A welding torch of about 1.1 kg hangs on a robot's holder and must be tilted by hand and then locked. The holder ends in a flat face with an 18 mm stub, 16 mm long, that has a flat 7 mm from its axis for an M10 set screw, 8 mm above the face. Design the piece between that stub and the torch clamp, whose link is 15.86 mm thick and 17 mm high, reaches 10 mm behind its pivot and turns on an M8 × 35 screw; the pivot lies 38 mm beside the stub's axis and 20 mm above the face, and the torch 71 mm beyond it. Looking down on the face, the stub's flat faces a quarter turn anticlockwise from the direction of the pivot. Spatter and hose pull are daily business, and 1,500 are made a year.

To lock a tilt with one screw I clamp the link between two cheeks. The fork is 34 mm wide with a 16 mm slot, which leaves cheeks 9 mm thick. The near one has an 8.5 mm clearance hole and the far one the M8 thread, so the screw draws them shut over the 0.14 mm of play. Part of its pull goes into bending the cheeks.

The slot starts 24 mm from the stub's axis, 4 mm behind the link's tail, and 15 mm of solid metal remains between slot and stub bore. That bore is 17 mm deep for a 16 mm stub, so the fork sits on the holder's face and not on the stub's end. The M10 set screw bears on the flat, which also fixes the direction.

Seen from the side the back slopes and the free end is rounded by 14 mm. One outline with a slot and a few holes suits milling from 6061-T6 bar; it is then tumbled and anodised.

The model, in FreeCAD:

```python
"""Torch fork."""

import FreeCAD as App
import Part
from FreeCAD import Vector

CLEAR = {3: 3.4, 4: 4.5, 5: 5.5, 6: 6.6, 8: 8.5}
LEAD_IN = 0.5
STUB_D = 18
STUB_L = 16
STUB_SCREW = 8
LOCK_SCREW = 10
FORK_W, FORK_GAP, FORK_BACK, FORK_R = 34, 16, 22, 14
PIVOT_X, PIVOT_Z = 38, 20
Y = Vector(0, 1, 0)


def turned(*corners):
    """A solid of revolution about z through corners (r, z)."""
    points = [Vector(r, 0, z) for r, z in corners]
    half = Part.Face(Part.makePolygon(points + points[:1]))
    return half.revolve(Vector(0, 0, 0), Vector(0, 0, 1), 360)


def fork_blank():
    corners = [(-FORK_BACK, 0), (PIVOT_X + FORK_R, 0), (PIVOT_X + FORK_R, PIVOT_Z + FORK_R + 3), (7 - FORK_BACK, PIVOT_Z + 2)]
    points = [Vector(x, -FORK_W / 2, z) for x, z in corners]
    blank = Part.Face(Part.makePolygon(points + points[:1])).extrude(Y * FORK_W)
    # the two edges across the front end
    front = [e for e in blank.Edges
             if abs(e.CenterOfMass.x - (PIVOT_X + FORK_R)) < 0.01 and abs(e.CenterOfMass.y) < 0.01]
    return blank.makeFillet(FORK_R, front)


fork = fork_blank()
fork = fork.cut(Part.makeBox(3 * FORK_R, FORK_GAP, 4 * PIVOT_Z, Vector(PIVOT_X - FORK_R, -FORK_GAP / 2, -2 * PIVOT_Z)))
fork = fork.cut(turned((0, 0), (STUB_D / 2 + LEAD_IN, 0), (STUB_D / 2, LEAD_IN), (STUB_D / 2, STUB_L + 1), (0, STUB_L + 1)))
fork = fork.cut(Part.makeCylinder(LOCK_SCREW / 2, FORK_W / 2, Vector(0, 0, STUB_SCREW), Y))
fork = fork.cut(Part.makeCylinder(CLEAR[8] / 2, FORK_W / 2, Vector(PIVOT_X, 0, PIVOT_Z), Y))
fork = fork.cut(Part.makeCylinder(8 / 2, FORK_W, Vector(PIVOT_X, -FORK_W / 2, PIVOT_Z), Y))

result = fork
Part.show(result)
```
